Deep in the barrel of a high-voltage fuse, a flexible copper rope, 3.3 mm across and 5.3 mm² in section, has to be joined end to end to two wires of 0.5 and 0.7 mm that lie side by side with their centres 0.7 mm apart. The joint carries 25 A and a 60 N pull, and when the wires melt a spring draws it out through a fibre tube of 6.4 mm bore, where it must not catch. Yearly need is 30,000.

One copper piece with a socket at each end joins rope and wires with no solder to soften in the heat. It is headed from wire in two blows, drilled from both ends and tinned.

The rope's cup is 11 deep and is crimped to a hexagon 3.9 across flats. The wires' barrel is 7 deep and crimped to 2.5, with the two wires side by side. Each die squeezes the section by about a tenth. At the barrel 60 N is only about 12 MPa in the copper.

A solid web 4 long separates the two holes, and the whole is 22 long. The web is the widest place at 5 mm, which leaves 0.7 a side in the 6.4 bore. Its cone tapers to the barrel at 30°.

The model, in OpenSCAD:

```openscad
// Joint sleeve.

$fn = 96;

ELEMENT_D = 0.5;
STRAIN_D = 0.7;
// side by side in the barrel
STRAIN_X = -0.3;
ELEMENT_X = 0.4;
BARREL_D = 3;
CRIMP_AF = 2.5;
CRIMP_L = 7;
CUP_D = 5;
CUP_AF = 3.9;
CUP_L = 11;
CRIMPED_TAIL_D = 2.5;
WEB_L = 4;
STEP_ANGLE = 30;
SLEEVE_L = CUP_L + WEB_L + CRIMP_L;
eps = 0.01;

// Hexagonal bar, af across its flats, with a corner on +x.
module hex_bar(af, l) {
    cylinder(r = af / 2 / cos(30), h = l, $fn = 6);
}

// Bores of a barrel that is closed on element and strain wire.
module wire_bores() {
    for (b = [[ELEMENT_X, ELEMENT_D], [STRAIN_X, STRAIN_D]])
        translate([b[0], 0, SLEEVE_L - CRIMP_L])
            cylinder(d = b[1], h = CRIMP_L + eps);
}

// Bore of the cup that is closed on the tail.
module tail_bore() {
    translate([0, 0, -eps])
        cylinder(d = CRIMPED_TAIL_D, h = CUP_L + eps);
}

// Of the cone that leads from this diameter down to a barrel.
function step_length(d) = (d - BARREL_D) / 2 / tan(STEP_ANGLE);

step = step_length(CUP_D);

// Solid web between the cup and the barrel, with its cone.
module web() {
    rotate_extrude()
        polygon([
            [0, CUP_L],
            [CUP_D / 2, CUP_L],
            [CUP_D / 2, CUP_L + WEB_L - step],
            [BARREL_D / 2, CUP_L + WEB_L],
            [0, CUP_L + WEB_L]
        ]);
}

difference() {
    union() {
        hex_bar(CUP_AF, CUP_L + eps);
        web();
        translate([0, 0, SLEEVE_L - CRIMP_L - eps])
            hex_bar(CRIMP_AF, CRIMP_L + eps);
    }
    tail_bore();
    wire_bores();
}
```
